This cover closes the inner side of a toy robot's right leg and guides a feeler bar that slides down beside it. From the leg's crank pin, forward and up, with depth inward from the joint plane: the outer half offers two holes for 2 mm pegs, 5 mm deep, at (13.5, −53) and (3.5, −61), and two 1.2 mm leads cross at (−9.2, −56). The foot, 31 mm wide, rocks 7° each way on a 3.2 mm peg at (1.5, −82) that ends at depth 17.4. The bar, 3 mm fore and aft, passes (4.5, −62) at depths 17.8 to 20.6 and tilts a little as the leg swings. When the robot bows, a ball 8.2 mm across sweeps past at depth 8.0, 47 mm from the waist axis, which stays within 4 mm of the crank pin. The other foot begins at depth 29. The hip frame lies over the top of the shin: its plate, at depth 3.1, ends 39 mm below the waist axis. On it a rib just above the shin's top reaches depth 0.4, and a boss 6.2 mm across, which slides between (0, −28) and (0, −36), reaches depth 0.3. 100,000 a year, pressed on without glue.

The sweeping ball comes to 8.0 − 4.1 = 3.9 mm from the joint plane. So the upper shin is nearly flat, at most 2.8 mm high, which leaves 1.1 mm. Under the hip frame's plate it is at most 2.6 mm high, and there the gap is tightest: 3.1 − 2.6 = 0.5 mm. Further down the cover needs its full depth for the leads and the foot, and a slope of 48° joins the two levels beneath the ball's path.

The bar's guide is a loop moulded on at the calf: a tongue 11 mm wide that reaches to 24 mm; its draft thins it from 1.7 mm at the shell to 1.4 mm at the tip. Its opening is 4.2 mm fore and aft, which gives the 3 mm bar room to tilt, and 9.3 mm across. It lies across the mould's pull, so it takes a side core, cheaper than a separate guide.

The rest is an ABS shell with 1.3 mm walls. It carries two 2 mm pegs, 4 mm long, its half of the wire notch, and half of the fork with a 3.5 mm hole for the ankle peg.

The notch also takes a pull on the leads off their solder. The two leads side by side take 2.4 mm, so in a notch 2.5 mm across they would lie 0.1 mm loose. It is therefore 2.0 mm across, and the halves pinch the leads by 2.4 − 2.0 = 0.4 mm, one lead in each half. The hole's 3.1 mm² still has room for the leads' 2.3 mm², so the halves can close. The designer of the outer half is asked to make its notch 2.0 mm across too.

The part in build123d (millimetres):

```python
"""Right shin. Flat above, where the fall sensor's ball swings by; its loop guides the leg sensor, which is the feeler bar.

From the leg's crank pin, X forward and Y up. It is drawn with depth along +Z and mirrored at the end, so in the result depth runs along -Z.
"""

import math
from build123d import *

DRAFT = 0.6
WALL = 1.3
WAIST = (0, 0)
LEG_PLATE = 2.4
ANKLE_AT = (1.5, -82)
ANKLE_MID = -6
SHIN = ((12.6, -51), 9.4, 24, -5, 13.3)
SHIN_FLAT = (*SHIN[:4], 2.6)
CALF = ((-3.5, -68), 9.8, 16.5, 0, 9.5)
CALF_INSIDE = (*CALF[:4], 8.5)
INSTEP_FULL = ((5, -64), 10.5, 17, 0, 8.2)  # the right one, under its facet
FACET_AT, FACET_TILT, FACET_FLOOR = (0, -58.2, 6), 48, 2.8  # a point on it; it falls toward the middle
LEG_PEGS, LEG_PEG_D = [(13.5, -53), (3.5, -61)], 2
WIRE_HOLE_AT, WIRE_HOLE_D = (-9.2, -56), 2.0  # the leg's halves pinch both leads here, 2.4 side by side, and take a pull off the solder
ARCH, ARCH_DROP, FORK_RIDGE = (15.6, 20.3), 7, (0.8, 0.3)
FORK = [(-13.5, 20), (-13.5, 10, 4), (-3.5, -6, 4), (3.5, -6, 4), (12, 10, 4), (12, 20)]
LOOP_AT, LOOP_W, LOOP_END, LOOP_SLOT = (4.5, -62), 11, 24, (4.2, 12.5, 21.8)
ANKLE_D = 3.2


def winding(corners):
    """1 if the corners run counter-clockwise, else -1."""
    return 1 if sum(a[0] * b[1] - a[1] * b[0] for a, b in zip(corners, corners[1:] + corners[:1])) > 0 else -1


def outline(corners):
    """A flat face through corners (x, y), or (x, y, radius) where they are rounded."""
    corners, ends = corners[::winding(corners)], []
    for before, (x, y, *radius), after in zip(corners[-1:] + corners[:-1], corners, corners[1:] + corners[:1]):
        at = Vector(x, y)
        back, on = ((Vector(*p[:2]) - at).normalized() for p in (before, after))
        half = math.acos(max(-1, back.dot(on))) / 2
        r = radius[0] if radius else 0
        ends.append((at + back * (r / math.tan(half)), at + (back + on).normalized() * (r / math.sin(half) - r) if r else None, at + on * (r / math.tan(half))))
    edges = []
    for (start, crest, end), following in zip(ends, ends[1:] + ends[:1]):
        edges += [Edge.make_three_point_arc(start, crest, end)] if crest else []
        edges += [Edge.make_line(end, following[0])] if (end - following[0]).length > 1e-6 else []
    return upward(Face(Wire(edges)))


def upward(face):
    return face if face.normal_at().Z > 0 else -face


def rectangle(xs, ys, radius=0):
    return outline([(xs[0], ys[0], radius), (xs[1], ys[0], radius), (xs[1], ys[1], radius), (xs[0], ys[1], radius)])


def inset(corners, wall):
    """The corners of an outline, one wall further in."""
    moved = []
    for before, (x, y, *rest), after in zip(corners[-1:] + corners[:-1], corners, corners[1:] + corners[:1]):
        a, b = (Vector(p[1] - q[1], q[0] - p[0]).normalized() * winding(corners) for p, q in ((before, (x, y)), ((x, y), after)))
        way = (a + b) * (wall / (1 + a.dot(b)))
        moved.append((x + way.X, y + way.Y, *rest))
    return moved


def about(middle, width):
    return middle - width / 2, middle + width / 2


def prism(face, z0, z1, draft=0, on=Plane.XY):
    """The face extruded from z0 to z1, narrowing by the draft."""
    way = Vector(0, 0, abs(z1 - z0))
    solid = Solid.extrude_taper(face, way, draft) if draft else Solid.extrude(face, way)
    return on * Pos(0, 0, z0) * (solid if z1 > z0 else solid.mirror(Plane.XY))


def rod(at, d, z0, z1, draft=0, on=Plane.XY):
    """A round bar from z0 to z1, narrowing by the draft."""
    base, length = Plane((*at, z0), x_dir=(0.6, 0.8, 0), z_dir=(0, 0, z1 - z0)), abs(z1 - z0)
    return on * (Solid.make_cone(d / 2, d / 2 - length * math.tan(math.radians(draft)), length, base) if draft else Solid.make_cylinder(d / 2, length, base))


def turned(profile, at=(0, 0), on=Plane.XY):
    """The profile (radius, z) revolved about Z."""
    return on * Pos(*at) * Rot(0, 0, 53) * Solid.revolve(Plane.XZ * outline(profile), 360, Axis.Z)


def dome(corners, height, blunt, wall=0, crown=None):
    """A smooth shell's body: it rises with draft from a rounded outline to its crown. Fullness and bluntness: 0.71 an ellipse, 5 nearly square. With a wall: the room inside."""
    corners, height = inset(corners, wall), height - math.copysign(wall, height)
    spots = [Vector(*c[:2]) for c in corners]
    crown = Vector(*crown) if crown else sum(spots, Vector()) / len(spots)
    middles = [(a + b) / 2 for a, b in zip(spots[-1:] + spots[:-1], spots)]
    lean, up = abs(height) * math.tan(math.radians(2 * DRAFT)) / min((m - crown).length for m in middles), Vector(0, 0, height)
    faces, rim = [], []
    for start, corner, end, (_, _, full) in zip(middles, spots, middles[1:] + middles[:1], corners):
        net = [[p, p + (crown - p) * lean + up, crown + up] for p in (start, corner, end)]
        faces.append(Face.make_bezier_surface(net, [[w, w * blunt, w] for w in (1, full, 1)]))
        rim.append(Edge.make_bezier(start, corner, end, weights=[1, full, 1]))
    return Solid(Shell([*faces, Face(Wire(rim))]))


def lobe(size, wall=0, blunt=0.9, full=0.71):
    middle, across, along, turn, height = size
    corners = [(across, along, full), (-across, along, full), (-across, -along, full), (across, -along, full)]
    return Pos(*middle) * Rot(0, 0, turn) * dome(corners, height, blunt, wall)


def cut(*tools):
    for tool in tools:
        add(tool, mode=Mode.SUBTRACT)


def peg(at, d, z0, z1, on=Plane.XY, lead=0.3, draft=0):
    """A peg from z0 to z1, with a lead-in at z1."""
    way, end = math.copysign(lead, z1 - z0), d / 2 - abs(z1 - z0) * math.tan(math.radians(draft))
    return turned([(0, z0), (d / 2, z0), (end, z1 - way), (end - lead, z1), (0, z1)], at, on)


FORWARD = Plane((0, 0, 0), x_dir=(0, 0, -1), z_dir=(1, 0, 0))  # sketches (-z, height), extruded forward
AT_ANKLE = Pos(*ANKLE_AT) * Rot(0, 0, ANKLE_MID)


def arch(wall=0):
    """The room that the foot rocks in, or with a wall the fork's outside."""
    return AT_ANKLE * prism(Pos(0, -ARCH_DROP) * Face(Wire([Edge.make_ellipse(ARCH[0] + wall, ARCH[1] + wall)])), -40, 40, on=FORWARD)


def leg_shell(bodies, rooms, plate=None):
    """Half a leg: hollow lobes on the seam, running into half of the fork."""
    posts = [rod(at, LEG_PEG_D + 2.4, 16, -1, DRAFT) for at in LEG_PEGS]
    fork = AT_ANKLE * prism(outline(FORK), 0, 20, DRAFT)
    with BuildPart() as half:
        add(arch(WALL) & fork)
        add(arch(WALL + FORK_RIDGE[1]) & AT_ANKLE * prism(rectangle((-6.4, 6), about(0, FORK_RIDGE[0])), 14, 20))
        if plate:
            add(prism(outline(plate), 0, LEG_PLATE))
        for body in bodies:
            add(body)
        cut(*(room - posts for room in rooms), arch())
        cut(rod(ANKLE_AT, ANKLE_D + 0.3, 10, 20), wire_notch())
    return half.part


def lobes(sizes, wall=0):
    return [lobe(size, wall, full=0.78) for size in sizes]


def wire_notch():
    return Pos(*WIRE_HOLE_AT) * Rot(0, 0, -48) * rod(WAIST, WIRE_HOLE_D, -3, 3, on=FORWARD)


def shin_cover(bodies, rooms):
    with BuildPart() as cover:
        add(leg_shell(bodies, rooms))
        for at in LEG_PEGS:
            add(peg(at, LEG_PEG_D, 0, -4))
    return cover.part


def loop_slot(reach=2):
    return prism(rectangle(about(LOOP_AT[0], LOOP_SLOT[0]), LOOP_SLOT[1:], 0.5), -LOOP_AT[1] - reach, -LOOP_AT[1] + 2, on=Plane.XZ)


def facet(wall=0):
    """The room above the right instep that the fall sensor's ball swings through. With a wall: what the hollow gives up for it."""
    slope = Pos(*FACET_AT) * Rot(-FACET_TILT, 0, 0) * prism(rectangle((-40, 40), (-30, 30)), -wall, 30)
    return slope & prism(rectangle((-30, 30), (-80, -30)), FACET_FLOOR - wall, 20)


bodies, rooms = ([*lobes([SHIN_FLAT], wall), *(body - facet(wall) for body in lobes([INSTEP_FULL, CALF_INSIDE], wall))] for wall in (0, WALL))
loop = outline([(LOOP_AT[0] - LOOP_W / 2, 4), (LOOP_AT[0] + LOOP_W / 2, 4), (LOOP_AT[0] + LOOP_W / 2 - 0.4, LOOP_END, 5), (LOOP_AT[0] - LOOP_W / 2 + 0.4, LOOP_END, 5)])
plate = prism(loop, -LOOP_AT[1] - 2, -LOOP_AT[1] + 2, on=Plane.XZ) & prism(rectangle((-10, 20), about(LOOP_AT[1], 1.9)), 0, 30, DRAFT)
with BuildPart() as cover:
    add(shin_cover([*bodies, plate], rooms))
    cut(loop_slot())
    mirror(about=Plane.XY, mode=Mode.REPLACE)

result = cover.part
```
